The last driver in a servo's gear train turns on a fixed 1.5 mm hardened pin and pushes the output gear, 41 teeth of module 0.4 on an axis 10.36 mm away, with up to 230 N at stall. With zero at its lower thrust face, which is 3.2 mm across, the output gear spans 0.05 to 5.45 mm, a driving wheel 1.7 mm thick sits on the same axis from 5.85 and delivers 0.45 N m, and an upper thrust face follows at 7.65; the case leaves a round space of 5.4 mm beside the output gear. Grease lubricated, about 480 rpm, 10,000 a year.

The output gear and its distance call for 10 teeth of module 0.4 with a profile shift of 0.4. The tips are 5.04 mm across, which leaves 0.18 mm to the case all round.

With a 1.52 mm running bore, (3.32 - 1.52) / 2 = 0.9 mm of rim remains under the teeth. That is enough to keep the gear hollow on a fixed pin. The material is 420 stainless, hardened for the tooth pressure, with no plating.

Full teeth run for 5.85 mm, past the whole face of the output gear and up to the driving wheel. Above that they are turned down to 4.0 mm for 1.7 mm and pressed into the wheel, so ten stub flanks carry the 0.45 N m.

The piece is turned from bar, hobbed right through in one pass, hardened, and ground at the neck for the press. At 7.55 mm overall it has 0.1 mm of end play.

The model, in build123d:

```python
"""Third pinion."""

import math
from collections import namedtuple
from build123d import *

Stage = namedtuple("Stage", "module pinion wheel")
STAGE_4 = Stage(0.4, 10, 41)
PINION_SHIFT, PINION_ADDENDUM = 0.4, 1.3
PRESSURE_ANGLE, BACKLASH, DEDENDUM = 20, 0.01, 1.25
THIRD_FACE = 1.7
THIRD_PINION_L = 5.85
TOOTH_BREAK = 0.1
SLIP_BORE = 1.52


def polar(radius, degrees, centre=(0, 0)):
    return (centre[0] + radius * math.cos(math.radians(degrees)), centre[1] + radius * math.sin(math.radians(degrees)))


def pinion_d(stage):
    return stage.module * (stage.pinion + 2 * PINION_ADDENDUM)


def stub_d(stage):
    """A pinion's teeth are turned down to its pitch circle where they enter the wheel."""
    return stage.module * stage.pinion


def toothed(module, teeth, tip_d, shift=0, angle=PRESSURE_ANGLE):
    """Section of an involute gear with a tooth on +x."""
    pressure = math.radians(angle)
    pitch, tip = module * teeth / 2, tip_d / 2
    base, root = pitch * math.cos(pressure), pitch + module * (shift - DEDENDUM)
    thickness = module * (math.pi / 2 + 2 * shift * math.tan(pressure)) - BACKLASH

    def half(radius):
        roll = math.acos(min(base / radius, 1))
        return math.degrees(thickness / (2 * pitch) + math.tan(pressure) - pressure - math.tan(roll) + roll)

    foot, step = max(base, root), 360 / teeth
    radii = (foot, (foot + tip) / 2, tip)
    with BuildSketch(mode=Mode.PRIVATE) as section:
        with BuildLine():
            for k in range(teeth):
                middle = k * step
                for side in (-1, 1):
                    ThreePointArc(*[polar(r, middle + side * half(r)) for r in radii])
                    if root < foot:
                        Line(polar(root, middle + side * half(foot)), polar(foot, middle + side * half(foot)))
                ThreePointArc(*[polar(tip, middle + side * half(tip)) for side in (-1, 0, 1)])
                ThreePointArc(*[polar(root, middle + turn) for turn in (half(foot), step / 2, step - half(foot))])
        make_face()
    return section.sketch


def turned(*points):
    """Half section (radius, z) of a round piece, in the plane XZ."""
    with BuildSketch(Plane.XZ, mode=Mode.PRIVATE) as section:
        Polygon(*points, align=None)
    return section.sketch


def pinion(stage, length, stub=0):
    """Full teeth from z = 0 to length, and stub teeth above them for the wheel."""
    tip, neck, top = pinion_d(stage) / 2, stub_d(stage) / 2, length + stub
    upper = [(tip, length), (neck, length), (neck, top - TOOTH_BREAK), (neck - TOOTH_BREAK, top)] if stub else [(tip, top)]
    with BuildPart(mode=Mode.PRIVATE) as teeth:
        revolve(turned((0, 0), (tip, 0), *upper, (0, top)), Axis.Z)
        extrude(toothed(stage.module, stage.pinion, 2 * tip + 0.02, PINION_SHIFT), top, mode=Mode.INTERSECT)
    return teeth.part


stage = STAGE_4
length = THIRD_PINION_L
stub = THIRD_FACE

with BuildPart() as gear:
    add(pinion(stage, length, stub))
    Hole(SLIP_BORE / 2)

result = gear.part
```
